A toy robot's fixed leg is glued up from three 3 mm layers, and this is the visible front one. Measure from the slot's centre line at the top of the base. The base has three 3 mm deep mortises, 8.2 mm wide, at x = −20.5, −5.5 and 9.5. A 3 mm steel pin at (6.5, 107) is gripped here and carries the rocking trunk, at most 2.5 N. An upright U-shaped metal channel, 8.4 mm wide outside, sits in this layer against the one behind; its bend is centred 22.5 mm up and its open end is at 74.5 mm. A switch on the trunk, up to 12 mm thick, passes through 20.7 mm below the pin and swings 1.8 mm each way. A 1.2 mm cord ends at (13.5, 74.5). Yearly need: 2,000.

All the openings go straight through, so this layer is laser-cut from plywood. It is 60 mm wide at the foot and 117 mm high. Above 80 mm it narrows to a neck of 36.5 mm. Its top corners are rounded, which still leaves about 17 mm from the pin's centre to either side, and 10 mm to the top.

The slot is 8.5 mm wide, a close fit for the channel, which rests on the layer behind. The switch passes through a 21 × 15 mm round-ended window. At full swing that leaves (21 − 12)/2 − 1.8 = 2.7 mm at the side. A 4.2 mm bridge remains between slot and window.

The pin hole is drilled to 2.9 mm to grip. Even if this layer carried the trunk alone, the pressure would be 2.5/(3 × 3) = 0.3 MPa. Three 8 × 3 mm tabs set the leg in the base, and the cord has a 2.4 mm hole. A shallow crease marks the left edge near the foot.

The part in CadQuery (millimetres):

```python
"""Wide leg front."""

import cadquery as cq

PLY = 3
TAB_PLAY = 0.2  # a mortise is this much larger than its tab
PIN_GRIP = 2.9
BASE_TOP = 18
SLOT_X = -11.5
LEG_LEFT, LEG_RIGHT, LEG_NECK, LEG_TOP = -35.5, 24.5, -12, 117
LEG_TABS, LEG_TAB_W = (-20.5, -5.5, 9.5), 8
LINER_T = 1
LINER_R = 3.2
LINER_FOOT, LINER_TOP = 22.5, 74.5  # centre of its bend; its open end
CORD_END = (13.5, 74.5)  # its hole behind the torso
PIVOT_X, PIVOT_Z = -5, 125
NOSE_DROP = 20.7
CORD_D = 1.2


def outline(*corners):
    """A flat layer through corners (x, y), or (x, y, radius) where they are rounded."""
    layer = cq.Workplane("XY").polyline([corner[:2] for corner in corners]).close().extrude(PLY)
    for x, y, radius in (corner for corner in corners if len(corner) == 3):
        layer = layer.edges(cq.selectors.NearestToPointSelector((x, y, PLY / 2))).fillet(radius)
    return layer


def leg_neck(shoulder, right=LEG_RIGHT):
    """From the top right corner round to the left shoulder, behind the torso"""
    return [(right, LEG_TOP, 16), (LEG_NECK, LEG_TOP, 16), (LEG_NECK, shoulder, 4), (LEG_LEFT, shoulder, 4)]


LEG_HEEL = [(LEG_LEFT, 22, 2), (LEG_LEFT + 2.3, 20.5), (LEG_LEFT, 4), (LEG_LEFT, 0, 2)]

tabs = (
    cq.Workplane("XY")
    .pushPoints([(tab, -PLY / 2) for tab in LEG_TABS])
    .rect(LEG_TAB_W, PLY)
    .extrude(PLY)
)

slot_r = LINER_R + LINER_T + 0.05
slot_top = LINER_TOP + TAB_PLAY / 2
pivot = (PIVOT_X - SLOT_X, PIVOT_Z - BASE_TOP)

# the liner's slot, the cord's hole, the centre pin's seat and a window for the switch
openings = (
    cq.Workplane("XY")
    .moveTo(-slot_r, slot_top)
    .lineTo(-slot_r, LINER_FOOT)
    .threePointArc((0, LINER_FOOT - slot_r), (slot_r, LINER_FOOT))
    .lineTo(slot_r, slot_top)
    .close()
    .moveTo(*CORD_END)
    .circle(CORD_D)
    .moveTo(*pivot)
    .circle(PIN_GRIP / 2)
    .moveTo(pivot[0], pivot[1] - NOSE_DROP)
    .slot2D(21, 15)
    .extrude(PLY)
)

result = outline((LEG_RIGHT, 0, 1), *leg_neck(80), *LEG_HEEL).union(tabs).cut(openings)
```
